Design the intermediate shaft that drives the last gear stage in a joint drive of a walking exoskeleton.

- Heights are from the gear case's inner face.
- Lower support: ball bearing, 6 mm bore, from 1.5 to 7.5 mm.
- Upper support: needle bearing for a 6 mm journal, from 20.5 to 26.5 mm. A fixed cap at 28 mm limits end float.
- Input: a wheel with a 9 mm bore, from 8 to 12 mm, held by two round keys of 1.5 x 4 mm on opposite sides of the bore.
- Output: an 80-tooth wheel, module 0.8, profile shift -0.3, face from 12.5 to 19.5 mm, 38 mm away. The ratio is 5.33 to 1.
- A clutch limits the shaft to 8.5 Nm.
- The case is closed and greased.
- 160 a year.

A ratio of 5.33 to an 80-tooth wheel asks for 15 teeth. A profile shift of +0.3 keeps the 38 mm centre distance and avoids undercut. I cut the teeth on the shaft itself, so only the wheel has to be joined to it.

The shaft is turned from 16MnCr5, hobbed and case-hardened, then ground at both journals and the wheel seat. The needles run directly on the upper journal, so it must be hard.

The tooth root is 10.5 mm across, larger than the 9 mm seat, so the wheel is pressed on from below, with 0.025 mm of interference, and stops against the pinion. At 8.5 Nm each key carries 8.5 / (2 × 0.0045) = 944 N, or 157 MPa in shear. Their grooves are drilled before the seat is turned, while the drill still has metal all round.

The needle journal takes about 1 kN at clutch slip. A 0.6 mm cone eases its corner at the pinion. The shaft ends at 27.7 mm, 0.3 mm under the cap.

The model, in build123d:

```python
"""Second pinion shaft."""

import math
from build123d import *

LEAD_IN = 0.3
PINION_TEETH = 15
SHIFT = 0.3
BACKLASH = 0.025
OUTPUT_MODULE = 0.8
PRESS = 0.025
SECOND_WHEEL_Z = (8, 12)
OUTPUT_WHEEL_Z = (12.5, 19.5)
SECOND_PINION_Z = (SECOND_WHEEL_Z[1], OUTPUT_WHEEL_Z[1])
SECOND_SEAT = 9
END_FLOAT = 0.15
CLUTCH_BORE = 7
CLUTCH_PLAY = 0.04
KEY_GROOVE = 1.55
SECOND_KEYS = [(s * SECOND_SEAT / 2, 0) for s in (-1, 1)]
BALL_BEARINGS = {"684": (4, 5.6, 9, 4), "695": (5, 7.6, 13, 4), "626": (6, 10.2, 19, 6), "6800": (10, 12.9, 19, 5)}  # bore, inner ring, outside, width
NEEDLE_BORE = 6
ROLLER_BORE = 50
ROLLER_WIDTH = 5
NIP = 0.15  # the cap over the shaft's end lies this far above the case lid's face
FLOOR = 7.5
ROLLER_Z = 23
ROLLER_TOP = ROLLER_Z + ROLLER_WIDTH
DECK = ROLLER_TOP - NIP


def sin(degrees):
    return math.sin(math.radians(degrees))


def cos(degrees):
    return math.cos(math.radians(degrees))


def shape(*corners):
    """A polygon through (x, y) or (x, y, corner radius)."""
    area = sum(a[0] * b[1] - b[0] * a[1] for a, b in zip(corners, corners[1:] + corners[:1]))
    with BuildSketch() as sketch:
        Polygon(*[c[:2] for c in corners[:: 1 if area > 0 else -1]], align=None)
        for corner in corners:
            if len(corner) > 2 and corner[2]:
                fillet(sketch.vertices().sort_by_distance(corner[:2])[0], corner[2])
    return sketch.sketch


def discs(points, d):
    with BuildSketch() as sketch:
        with Locations(*points):
            Circle(d / 2)
    return sketch.sketch


def boss(sketch, z0, z1, on=Location(), mode=Mode.ADD):
    """Extrudes a sketch between two heights of a frame."""
    return extrude(on * Pos(0, 0, z0) * sketch, z1 - z0, dir=Plane(on).z_dir, mode=mode)


def pocket(sketch, z0, z1, on=Location()):
    return boss(sketch, z0, z1, on, Mode.SUBTRACT)


def bores(points, d, z0, z1, on=Location()):
    return pocket(discs(points, d), z0, z1, on)


def turned(profile, mode=Mode.ADD):
    """Revolves (radius, z) corners about Z."""
    return revolve(Plane.XZ.location * shape(*profile), Axis.Z, mode=mode)


def stepped(*steps, edge=LEAD_IN):
    """The outside of a shaft, from (diameter, from z, to z) steps, chamfered at both ends."""
    points = [p for d, z0, z1 in steps for p in ((d / 2, z0), (d / 2, z1))]
    (r0, z0), (r1, z1) = points[0], points[-1]
    return [(r0 - edge, z0), (r0, z0 + edge), *points[1:-1], (r1, z1 - edge), (r1 - edge, z1)]


def to_axis(outside):
    return [*outside, (0, outside[-1][1]), (0, outside[0][1])]


def tip_diameter(module, teeth):
    return module * (teeth + 2 + 2 * (SHIFT if teeth == PINION_TEETH else -SHIFT))


def tooth_gaps(module, teeth):
    """What the hob takes from a blank: 20 degree involute gaps, with a tooth on +X."""
    shift = SHIFT if teeth == PINION_TEETH else -SHIFT
    pitch, base, root, tip = module * teeth / 2, module * teeth / 2 * cos(20), module * (teeth / 2 - 1.25 + shift), tip_diameter(module, teeth) / 2 + module / 3
    involute = lambda r: math.sqrt(max(r / base, 1) ** 2 - 1) - math.acos(min(base / r, 1))
    thickness = module * (math.pi / 2 + 2 * shift * sin(20) / cos(20)) - BACKLASH
    flank = lambda r, s: (r * math.cos(a := math.pi / teeth - thickness / 2 / pitch - involute(pitch) + involute(r)), s * r * math.sin(a))
    low = max(root, base)
    with BuildSketch() as gap:
        with BuildLine():
            for s in (-1, 1):
                ThreePointArc(flank(low, s), flank((low + tip) / 2, s), flank(tip, s))
            Polyline(*[flank(r, s) for r, s in ((low, -1), (root, -1), (root, 1), (low, 1))][:: 1 if root < base else 3])
            Line(flank(tip, -1), flank(tip, 1))
        make_face()
    return Sketch([Rot(0, 0, (k + 0.5) * 360 / teeth) * gap.face() for k in range(teeth)])


JOURNAL = {name: size[0] + 0.005 for name, size in BALL_BEARINGS.items()} | {"695": BALL_BEARINGS["695"][0] - 0.005, "needle": NEEDLE_BORE - 0.005, "roller": ROLLER_BORE - 0.005, "clutch": CLUTCH_BORE - CLUTCH_PLAY}  # k5 and h5
SECOND_SHAFT = stepped((JOURNAL["626"], FLOOR - 6, FLOOR), (7.4, FLOOR, SECOND_WHEEL_Z[0]), (SECOND_SEAT + PRESS, *SECOND_WHEEL_Z), (tip_diameter(OUTPUT_MODULE, PINION_TEETH), *SECOND_PINION_Z), (JOURNAL["needle"], SECOND_PINION_Z[1], DECK - END_FLOAT))
SECOND_SHAFT[-3:-2] = [(JOURNAL["needle"] / 2 + 0.6, SECOND_PINION_Z[1]), (JOURNAL["needle"] / 2, SECOND_PINION_Z[1] + 0.6)]  # no sharp corner at the loaded journal


def drilled(points, d, mouth, floor):
    """Blind holes that end in the drill's point."""
    bores(points, d, mouth, floor)
    with Locations(*[Pos(*p, floor) * Rot(180 * (floor < mouth), 0, 0) for p in points]):
        Cone(d / 2, 0, 0.3 * d, align=(Align.CENTER, Align.CENTER, Align.MIN), mode=Mode.SUBTRACT)


with BuildPart() as part:
    turned(to_axis(SECOND_SHAFT))
    pocket(tooth_gaps(OUTPUT_MODULE, PINION_TEETH), *SECOND_PINION_Z)
    drilled(SECOND_KEYS, KEY_GROOVE, FLOOR, SECOND_WHEEL_Z[1])

result = part.part
```
